When a drone's plug-in arm is pushed home, its electrical connector must not be the first thing to line it up; this part has to turn the arm to the right angle beforehand. It sits in a 4.0 mm hole through 3.2 mm of aluminium flange, 37 mm from the arm's axis, and enters a 5 mm hole, 15 mm deep with a 0.8 mm countersink, in the block opposite. The connector's halves meet when the arm is 8 mm from home, and they tolerate 0.8 mm of offset. Arms are changed by hand in the field, in dirt and rain. The yearly need is 200.

The pin must be working before the last 8 mm. I make it 14 mm long from its shoulder, with the last 4 mm tapered to a 2 mm tip. The tip finds the hole 14 mm from home and the full diameter enters at 10 mm, so the arm is already clocked when the connector arrives.

The body is 4.85 mm, 0.15 mm under the hole. At 37 mm from the axis that lets the arm turn about 0.1° either way, well within what the connector takes, and leaves room for a little dirt.

The pin is turned from 303 stainless, which resists rust and machines freely. Its shank is 4.02 mm, a press fit in the flange, and 3.2 mm long so that it ends flush. The step up to the body is the shoulder that stops it. A 0.3 mm chamfer starts the press.

The part in CadQuery (millimetres):

```python
"""Guide pin."""

import cadquery as cq

FLANGE_T = 5
FLANGE_FIELD = 1.8
GUIDE_D, GUIDE_PLAY, GUIDE_L, GUIDE_TAPER, GUIDE_SHANK, GUIDE_PRESS = 5, 0.15, 14, 4, 4, 0.02


def guide_pin_profile():
    """From the shank's end to the tip; z = 0 is the shoulder."""
    shank, body, length = (GUIDE_SHANK + GUIDE_PRESS) / 2, (GUIDE_D - GUIDE_PLAY) / 2, FLANGE_T - FLANGE_FIELD
    return [(shank - 0.3, -length), (shank, 0.3 - length), (shank, 0), (body, 0), (body, GUIDE_L - GUIDE_TAPER), (1, GUIDE_L)]


def turned(profile):
    """A half section of (radius, z) points, revolved about z."""
    return cq.Workplane("XZ").polyline(profile).close().revolve(360, (0, 0), (0, 1))


points = guide_pin_profile()
result = turned([(0, points[0][1]), *points, (0, GUIDE_L)])
```
